A closing spring for a show dinosaur's jaw has to hang from something beside the jaw's gearmotor.

- Datum: the left face of the 6 mm steel plate that carries the gearmotor. The plate can be drilled to suit, and this part is fixed in it for good.
- The gearbox stands on the same face and reaches 62 mm from it.
- The spring has an outside diameter of 25 mm and 3 mm wire, with round hooks of 19 mm inside diameter. It hangs in a plane 84 mm from the face.
- Pull: 99 N with the jaw shut, 182 N with it open; the hook rocks by 2 to 3° each time.
- The hook must go on by hand and must not wander sideways.
- Under a roof, painted surroundings.
- 30 a year.

Hanging the spring 84 mm out lets its 25 mm coil pass the gearbox with 9.5 mm to spare, so the stud is a cantilever. At 16 mm diameter the open jaw's pull bends it with 182 × 84 / 402 = 38 MPa at the plate, and the tip gives by only about 0.05 mm.

Sixteen millimetres also lets the 19 mm hook slip over the end. It then drops into a groove 11 mm in diameter and 4 mm wide, which leaves the 3 mm wire room to rock. A 5 mm shoulder outside the groove keeps it there.

The stud is 97 mm long, as it passes through the plate and ends flush with its far face, where it can be welded. S355 bright bar needs only sawing, one groove and 1 mm chamfers on the lathe.

The part in CadQuery (millimetres):

```python
"""Jaw stud. z = 0 is the plate's far face, and z runs out to the spring; the brief's datum, the plate's left face, lies at z = 6."""

import cadquery as cq

PLATE = 6


def bar(d, length, bore=0, edge=1):
    """The profile of a round bar or sleeve with chamfered ends."""
    return [(bore / 2, 0), (d / 2 - edge, 0), (d / 2, edge), (d / 2, length - edge), (d / 2 - edge, length), (bore / 2, length)]


def grooved(d, length, seat_d, seat_width, seats):  # a pin with a groove for each spring's hook
    """The profile of a spring anchor."""
    plain, r, seat_r, half = bar(d, length), d / 2, seat_d / 2, seat_width / 2
    return [*plain[:3], *(corner for z in seats for corner in ((r, z - half), (seat_r, z - half), (seat_r, z + half), (r, z + half))), *plain[3:]]


CHORD = 40
JAW_SPRING_Y = 64
profile = grooved(d=16, length=JAW_SPRING_Y + CHORD / 2 + PLATE + 7, seat_d=11, seat_width=4, seats=[JAW_SPRING_Y + CHORD / 2 + PLATE])

result = cq.Workplane("XZ").polyline(profile).close().revolve(360, (0, 0, 0), (0, 1, 0))
```
